The outer shell of a lawn robot floats on springs. People will still pick the machine up by that shell, so something has to carry the chassis then.

- Datum: the lower end of a peg that hangs from the shell, z 0, and its axis.
- Peg: 11.5 mm across at its end, 11.8 at z 13; it takes a 6.3 × 19 screw from below. Shell ribs begin at z 13.5.
- Chassis ring round the peg: bore 31.5, outside 36.5, underside at z 3. It may shift 6 mm to any side and must be caught when the shell rises.
- A rubber ring, bore 15.3 and 13 high, has to sit round the peg at z 0 to 13 and takes the side knocks.
- Load: 70 N of chassis, doubled for a jerk, on one piece at worst: 140 N.
- Outdoors, wet grass below.
- Two per machine, 60,000 a year.

One moulding does both jobs: a flange catches the chassis ring, and a sleeve holds the rubber.

The flange is 42 mm across and 4 thick. The ring's bore is 31.5, so it cannot slip over, wherever the shell has moved. The worst load is 140 N at the flange's edge, 13 mm out from the sleeve. Spread over some 16 mm of width, in a flange only 3 mm thick, that would be 140 × 13 / (16 × 3² / 6) = 76 MPa. Damp glass-filled nylon breaks at about 110 MPa, so a plain section would carry this; it is the reason for the material. But the flange meets the sleeve in a corner, on the side that is pulled, and a sharp one would roughly double the stress there, to some 150 MPa. That is about 40 MPa too much, and the flange could crack under the worst load. So it is 4 mm thick and has a 0.5 mm radius in the corner: 140 × 13 / (16 × 4² / 6) = 43 MPa, and some 70 at the radius. The extra millimetre lies underneath, clear of the chassis ring, and leaves 15 mm of the screw in the peg. The rubber ring's edge gives way to so small a radius.

The sleeve fits over the peg with about 0.1 mm play, so side knocks go into the peg and not into the screw. It is 13.2 mm high and ends 0.3 mm below the shell's ribs, so that the flange is sure to seat on the peg's end. At 15.5 mm across or a little more, it stretches the rubber ring slightly and holds it without glue. A chamfer leads the peg in.

The model, in FreeCAD:

```python
"""Keeper. Its flange's top lies on z = 0."""

import math
import FreeCAD as App
import Part
from FreeCAD import Vector

WALL = 4  # the flange's thickness
ROOT_BLEND = 0.5  # radius of the corner where the sleeve meets the flange
DRAFT = 1.5
RIB_DRAFT = 0.6
STOUT = (6.3, 5.1, 6.8, 11.5)
RIM = 138
RISE = 3
SINK = 2.5
STOP_RING = 8
KEEPER = (15.5, 42)
KEEPER_Z = RIM - STOP_RING - RISE


def lean(height, angle=DRAFT):
    return abs(height) * math.tan(math.radians(angle))


def stud(root, tip, d, angle=RIB_DRAFT):
    """Round boss or core pin from height root to height tip, d across at the tip."""
    return Part.makeCone(d / 2 + lean(tip - root, angle), d / 2, abs(tip - root),
                         Vector(0, 0, root), Vector(0, 0, tip - root))


sleeve, flange = KEEPER
high = RIM + SINK - 0.3 - KEEPER_Z

keeper = stud(0, -WALL, flange, DRAFT).fuse(stud(0, high, sleeve)).removeSplitter()
root_edges = [e for e in keeper.Edges
              if isinstance(e.Curve, Part.Circle)
              and abs(e.CenterOfMass.z) < 1e-4
              and e.Curve.Radius < flange / 2]
keeper = keeper.makeFillet(ROOT_BLEND, root_edges)  # the flange is pulled here

keeper = keeper.cut(stud(high, 0, STOUT[3] + 0.1))
keeper = keeper.cut(stud(high, high - 0.6, STOUT[3] + 0.2, 45))
keeper = keeper.cut(Part.makeCylinder(STOUT[2] / 2, WALL, Vector(0, 0, -WALL)))

result = keeper.removeSplitter()
Part.show(result)
```
